A valve handle locks and stops against this plate, which lies on a 66 mm round flange under the handle. Take the shaft's centre as datum and the shut position as 0 degrees; open is 90.

- The shaft is 18 mm. The handle's 22 mm collar stands on the plate.
- Two M6 screws, 25 mm out at -45 and 135 degrees, clamp it.
- A latch nose rises from below, its tip 42.5 mm out. It is 3.25 mm wide there and 4.1 mm wide 5 mm further out. It must lock every 10 degrees from 0 to 90 and reaches down 2.3 mm from the plate's top.
- A stop lug, 9 mm long radially and 6 mm wide, is centred 28 mm out and hangs 2.5 mm below the plate's top.

A hard pull puts 90 N m on either latch or stop. Rain must run off. We need 6,000 a year.

The latch load is 90 N m at about 44.7 mm, or 2.0 kN on one tooth. At the tooth's root that makes some 600 MPa before local peaks, so the plate is C45 steel, 3 mm thick, hardened to 48 HRC.

At this volume a progressive die pierces and blanks it. The die wants nothing narrower than the sheet is thick: teeth are 3.8 mm wide, and notches about 3.4 mm at the bottom. That spacing puts the rim at 47 mm radius.

Ten notches, 5.5 mm deep, taper 5 degrees a side as the nose does, with about 0.2 mm of play a side. Their roots are rounded 1.5 mm to spread the stress.

The lug runs in a curved slot from 22 to 34.5 mm radius, whose ends stop it 0.2 degrees past the end notches. The slot reaches beyond the flange's rim, so water drains out of it. Screw holes are 6.2 mm, to leave little play if the plate ever slips.

The part in CadQuery (millimetres):

```python
"""Notch plate."""

from math import cos, hypot, radians, sin, sqrt, tan
import cadquery as cq

TRAVEL = 90
ROOT_R = 3
EDGE_R = 1.5
FLANGE_PCD = 50
HOLE_ANGLE = 45
PLATE_T, PLATE_D, SECTOR_EDGE, SCREWS = 3, 65, 7, 2
SECTOR_R = 47
NOTCHES, TOOTH_W, NOTCH_DEPTH = 10, 3.8, 5.5  # parallel teeth
TOOTH_TIP_R, TOOTH_ROOT_R = 0.6, 1.5  # of the plate's teeth
PLATE_HOLE, SCREW_HOLE, SLOT_R = 19, 6.2, (22, 34.5)  # the stop slot drains over the flange's rim
OVERRUN = 0.2  # degrees from each end notch to its stop
LUG_X = 28
LUG_L = 9
LUG_W = 6


def both_sides(half):
    return [(x, -y) for x, y in half] + half[::-1]


def quadrant(radius, edge):
    """The lever's quarter turn, and edge beyond each end of it."""
    reach = sqrt(radius**2 - edge**2)
    middle = radius * cos(radians(45))
    return (
        cq.Workplane("XY")
        .moveTo(-edge, -edge)
        .lineTo(reach, -edge)
        .threePointArc((middle, middle), (-edge, reach))
        .close()
        .extrude(PLATE_T)
    )


half_pitch = radians(TRAVEL / (NOTCHES - 1) / 2)
flank = [(x, x * tan(half_pitch) - TOOTH_W / 2 / cos(half_pitch)) for x in (SECTOR_R - NOTCH_DEPTH, SECTOR_R + 1)]
notch = (
    cq.Workplane("XY")
    .polyline(both_sides(flank))
    .close()
    .extrude(PLATE_T)
    .edges("|Z")
    .edges("<X")
    .fillet(TOOTH_ROOT_R)
)

# The slot's ends stop the lever's lug at shut and at open
slot_edge = LUG_W / 2 + (LUG_X + LUG_L / 2) * sin(radians(OVERRUN))
slot = (
    quadrant(SLOT_R[1], slot_edge)
    .cut(quadrant(SLOT_R[0], slot_edge))
    .edges("|Z")
    .fillet(EDGE_R)
)

plate = (
    quadrant(SECTOR_R, SECTOR_EDGE)
    .union(cq.Workplane("XY").circle(PLATE_D / 2).extrude(PLATE_T))
    .edges("|Z")
    .fillet(ROOT_R)
)
for i in range(NOTCHES):
    plate = plate.cut(notch.rotate((0, 0, 0), (0, 0, 1), i * TRAVEL / (NOTCHES - 1)))


def is_tooth_tip(edge):
    """On the sector's rim, short of its rounded corners."""
    c = edge.Center()
    return hypot(c.x, c.y) > SECTOR_R - 0.01 and min(c.x, c.y) > -TOOTH_W


plate = plate.edges("|Z").filter(is_tooth_tip).fillet(TOOTH_TIP_R)

result = (
    plate.cut(slot)
    .faces(">Z")
    .workplane(origin=(0, 0, 0))
    .hole(PLATE_HOLE)
    .polarArray(FLANGE_PCD / 2, -HOLE_ANGLE, 360, SCREWS)
    .hole(SCREW_HOLE)
)
```
